A drone's sealed computer gives off 20 W through its flat lid, and this part must pass that heat to a stream of air. The lid may be no more than 20 K above the air, which can be 45 °C and damp.

Take the midpoint between the two lid screws as datum. They are M3, come up from below, and lie 10 mm to either side of it across the airflow. A 40 × 40 × 15 fan stands upstream with its lower edge on the lid. Its holes are 32 apart, the lower pair 4 mm above the lid, and this part must carry it. The fan moves 2.9 L/s through the duct.

The duct leaves room from 37.5 upstream to 17.5 downstream of the datum, fan included, 41 across and 40.6 high. Build quantity is 120 a year.

20 K at 20 W allows 1 K/W, so I need a lot of surface in a small duct. I skive it from 6063: the fins are cut up from the solid, with no joint to the base, and can be thinner and closer than an end mill could leave them.

There are 18 fins, 0.6 thick at 2.3 pitch, 32 high and 34 long. Their faces add up to 18 × 2 × 32 × 34 = 0.039 m². The 1.7 mm gaps pass 2.9 L/s at about 3 m/s. I estimate 0.85 K/W, or 17 K, still to be tested.

The base is 8 mm thick because it holds all the threads. Two M3 holes go 5 mm up from below, and two more enter its upstream end at mid-thickness for the fan's lower screws. The fins are too thin to take the upper pair. Overall it is 34 × 40 × 40.

CAD program (build123d, mm):

```python
"""Heat sink."""

from functools import cache
from math import radians, sin, tan
from build123d import *

ADD = Mode.ADD
CUT = Mode.SUBTRACT
UP = (0, 0, 1)
RIGHT = (1, 0, 0)
LEFT = (-1, 0, 0)
AFT = (0, -1, 0)
SIDES = (1, -1)
PITCHES = {2: 0.4, 3: 0.5, 4: 0.7, 5: 0.8, 6: 0.75, 8: 1.0}  # M6 and M8 are fine threads


def mirrored(*points):
    return [(side * p[0], *p[1:]) for p in points for side in SIDES]


def level(points, z):
    return [(p[0], p[1], z) for p in points]


SINK_SIZE = (34, 40, 40)
SINK_BASE = 8
FIN_T = 0.6
FIN_PITCH = 2.3
FINS = 18
SINK_SCREWS = [(0, -10), (0, 10)]
SINK_THREAD = 5
FAN_SCREWS = mirrored((16, -16))
FAN_THREAD = 6.5


def outline(points, plane=Plane.XY):
    """A face through corners (u, v) or (u, v, radius)."""
    corners, runs = [Vector(*p[:2]) for p in points], []
    for k, corner in enumerate(corners):
        r = points[k][2] if len(points[k]) > 2 else 0
        a, b = (corners[k - 1] - corner).normalized(), (corners[(k + 1) % len(corners)] - corner).normalized()
        half = radians(a.get_angle(b)) / 2
        runs.append([corner + a * (r / tan(half)), corner + (a + b).normalized() * (r / sin(half) - r), corner + b * (r / tan(half))] if r else [corner])
    edges = []
    for run, following in zip(runs, runs[1:] + runs[:1]):
        if len(run) == 3:
            edges.append(Edge.make_three_point_arc(*run))
        if (following[0] - run[-1]).length > 1e-5:
            edges.append(Edge.make_line(run[-1], following[0]))
    return plane * Face(Wire(edges))


def rectangle(us, vs, r=0):
    return [(us[0], vs[0], r), (us[1], vs[0], r), (us[1], vs[1], r), (us[0], vs[1], r)]


def span(half, middle=0):
    return middle - half, middle + half


def slab(points, between, along="z", mode=ADD):
    """Extrudes an outline: (x, y) along z, (y, z) along x, or (x, z) along y."""
    low, high = sorted(between)
    plane = {"z": Plane.XY.offset(low), "x": Plane.YZ.offset(low), "y": Plane.XZ.offset(-high)}[along]
    return extrude(outline(points, plane), high - low, dir=plane.z_dir, mode=mode)


def block(xs, ys, zs, r=0, mode=ADD):
    return slab(rectangle(xs, ys, r), zs, mode=mode)


def posts(points, way, d, length, mode=ADD):
    add([Solid.make_cylinder(d / 2, length, Plane(p, z_dir=way)) for p in points], mode=mode)


def holes(points, way, d, depth):
    posts(points, way, d, depth, CUT)


def tapped(points, way, d, depth):
    """Blind threads, drilled three pitches deeper."""
    holes(points, way, d, depth)
    holes(points, way, round(d - PITCHES[d], 1), depth + 3 * PITCHES[d])


def facing(at, way, across=None):
    return Plane(at, x_dir=across, z_dir=way).location


def point_of(place, *local):
    return tuple((place * Pos(*local)).position)


FIRST_FIN = (FIN_T - SINK_SIZE[1]) / 2
FAN = facing((-SINK_SIZE[0] / 2, 0, SINK_SIZE[2] / 2), LEFT, AFT)


@cache
def make_heat_sink():  # screwed on the computer's lid with heat paste
    length, width, height = SINK_SIZE
    with BuildPart() as sink:
        block(span(length / 2), span(width / 2), (0, SINK_BASE))
        for k in range(FINS):
            block(span(length / 2), span(FIN_T / 2, FIRST_FIN + k * FIN_PITCH), (SINK_BASE, height))
        tapped(level(SINK_SCREWS, 0), UP, 3, SINK_THREAD)
        tapped([point_of(FAN, *p, 0) for p in FAN_SCREWS], RIGHT, 3, FAN_THREAD)
    return sink.part


result = make_heat_sink()
```
